The turning shell of a hub motor, 30,000 a year. Depths run from the open rim; the closed end's outer face is at 39.6 mm.
- Tyre: stretched over 67.6 mm, with a 6 mm radius at the closed end.
- Magnets: 20 arcs bonded on a 63.5 mm bore, 13.4 to 33.4 deep. A spacer ring ahead of them must stop at 34.9. Half of each pole's flux, about 3.3 mWb per metre, passes round behind them.
- Rear cover: spigot 65.26 mm for 4.9, then 64.6 to 8.5. Its O-ring, 6 to 7.3 deep, needs a 64.7 bore.
- The cover is held by four radial M2 countersunk screws, 3 deep, at 45° and every 90°. A 2 mm radial pin at 0°, also 3 deep, slides in from the rim.
- Bearing carrier: fills a 30 mm hole in the closed end and grips a wall of 1.8.
- Loads from the tyre: 98 N radial, 78 N sideways, 2 N m; damp floors.

The shell is also the magnets' return path, so it has to be steel. I draw it from 2.3 mm DC01 and zinc plate it. Behind the magnets 2.05 mm remains, and 3.3 mWb/m through that is 1.6 T, close to what this steel takes.

A drawn wall isn't true enough for a motor's air gap, so one chucking bores mouth, O-ring bore, magnet seat and centre hole, and faces the end wall to 1.8.

The bores step down inward: 65.3, 64.7, 63.5. The O-ring therefore passes the screw holes without touching them, and 0.8 mm ramps lead the ring and the magnets in. A shoulder 0.45 mm wide stops the spacer.

At the mouth the wall is 1.15 mm, enough for a countersink 0.65 deep. The pin's slot is 2.1 mm wide with a flared entry, and ends 4.3 mm from the rim, short of the O-ring's bore.

CAD program (FreeCAD, mm):

```python
"""Rotor cup, drawn about z. The open rim is at z = -19.9 and the closed end is toward +z, so a depth from the rim is z + 19.9."""

import math

import FreeCAD as App
import Part
from FreeCAD import Vector

CUP_D, CUP_T, CUP_CORNER = 67.6, 2.3, 6  # the wall carries the magnets' flux
CUP_BORE = CUP_D - 2 * CUP_T  # as drawn
CUP_FRONT, CUP_RIM = 19.7, -19.9
END_T, END_CHAMFER, CAGE_STOP_W = 1.8, 2, 0.45  # the end wall carries no flux, and is faced thinner from inside
CUP_FLOOR = CUP_FRONT - END_T
REGISTER_D, REGISTER_L = 65.3, 5.2  # locates the rear cover, and lets the O-ring pass the screw holes untouched
SEAL_BORE_D, SEAL_BORE_L, RAMP_L = 64.7, 12, 0.8
MAGNET_SEAT_D = 63.5
MAGNET_L = 20
CAGE_T = 1.5
PIN_D = 2
PIN_PLAY = 0.1
SHEETS, SHEET_T = 38, 0.5
STACK_FRONT = 13
STACK_L = SHEETS * SHEET_T
STACK_MID = STACK_FRONT - STACK_L / 2
MAGNET_FRONT = STACK_MID + MAGNET_L / 2
SEAT_SPIGOT_D = 30
RIM_SCREWS = 4
RIM_START = 45
RIM_SCREW_Z = -16.9
RIM_HEAD_D = 3.5
RIM_HOLE_D = 2.2
RIM_ANGLES = [RIM_START + 360 / RIM_SCREWS * k for k in range(RIM_SCREWS)]
LEAD_IN = 0.4

ORIGIN, X, Y, Z = Vector(0, 0, 0), Vector(1, 0, 0), Vector(0, 1, 0), Vector(0, 0, 1)


def section(*corners):
    """Half a round piece from (r, z) corners; a third number rounds the corner, or chamfers it if negative.

    The first corner is always sharp."""
    points = [Vector(c[0], 0, c[1]) for c in corners]
    edges = []
    last = points[0]
    for i in range(1, len(corners)):
        p = points[i]
        if len(corners[i]) == 2:
            edges.append(Part.LineSegment(last, p).toShape())
            last = p
            continue
        size = corners[i][2]
        before = (points[i - 1] - p).normalize()
        after = (points[(i + 1) % len(points)] - p).normalize()
        half = before.getAngle(after) / 2
        reach = size / math.tan(half) if size > 0 else -size
        start, end = p + before * reach, p + after * reach
        edges.append(Part.LineSegment(last, start).toShape())
        if size > 0:
            middle = p + (before + after).normalize() * (size / math.sin(half) - size)
            edges.append(Part.Arc(start, middle, end).toShape())
        else:
            edges.append(Part.LineSegment(start, end).toShape())
        last = end
    edges.append(Part.LineSegment(last, points[0]).toShape())
    return Part.Face(Part.Wire(edges))


def radial(r, angle, z):
    """A place at radius r whose own z points away from the axle."""
    return App.Placement(ORIGIN, App.Rotation(Z, angle)) * App.Placement(Vector(r, 0, z), App.Rotation(Y, 90))


def cup_shell(rim):
    """The cup as drawn, down to z = rim."""
    return section((0, CUP_FRONT), (CUP_D / 2, CUP_FRONT, CUP_CORNER), (CUP_D / 2, rim), (CUP_BORE / 2, rim),
                   (CUP_BORE / 2, CUP_FRONT - CUP_T, CUP_CORNER - CUP_T), (0, CUP_FRONT - CUP_T))


def cup_bore():
    """The turned inside as (r, z) corners, from the rim past the shoulder for the magnets' cage to the end wall's bore."""
    register, seal, seat = REGISTER_D / 2, SEAL_BORE_D / 2, MAGNET_SEAT_D / 2
    step, seal_end, stop = CUP_RIM + REGISTER_L, CUP_RIM + SEAL_BORE_L, MAGNET_FRONT + CAGE_T
    return [(register + LEAD_IN, CUP_RIM), (register, CUP_RIM + LEAD_IN), (register, step), (seal, step + RAMP_L), (seal, seal_end),
            (seat, seal_end + RAMP_L), (seat, stop), (seat - CAGE_STOP_W, stop), (seat - CAGE_STOP_W, CUP_FLOOR, -END_CHAMFER),
            (SEAT_SPIGOT_D / 2, CUP_FLOOR)]


def pin_slot():
    """The slot in the cup's rim as (y, z) corners, with its lead-in; a third number rounds the corner."""
    half, end = (PIN_D + PIN_PLAY) / 2, RIM_SCREW_Z + PIN_D / 2 + 0.3
    side = [(half + LEAD_IN, CUP_RIM - 2), (half + LEAD_IN, CUP_RIM), (half, CUP_RIM + 2 * LEAD_IN), (half, end, PIN_D / 2)]
    return side + [(-y, *rest) for y, *rest in side[::-1]]


def rim_screw_places():
    return [radial(CUP_D / 2, angle, RIM_SCREW_Z) for angle in RIM_ANGLES]


def rim_screw_hole():
    """A countersunk hole down from z = 0; its 90 degree cone runs on 1 mm above, clear of the round wall."""
    depth, head = CUP_T + 1, RIM_HEAD_D / 2
    hole = Part.makeCylinder(RIM_HOLE_D / 2, depth, Vector(0, 0, -depth))
    return hole.fuse(Part.makeCone(0, head + 1, head + 1, Vector(0, 0, -head)))


cup = cup_shell(CUP_RIM).revolve(ORIGIN, Z, 360)
cup = cup.cut(Part.makeCylinder(SEAT_SPIGOT_D / 2, CUP_T, Vector(0, 0, CUP_FRONT - CUP_T)))
cup = cup.cut(section((0, CUP_RIM), *cup_bore(), (0, CUP_FLOOR)).revolve(ORIGIN, Z, 360))
cup = cup.cut(section(*pin_slot()).rotated(ORIGIN, Z, 90).extrude(X * CUP_D))
for place in rim_screw_places():
    cup = cup.cut(rim_screw_hole().transformed(place.toMatrix()))

result = cup.removeSplitter()
Part.show(result)
```
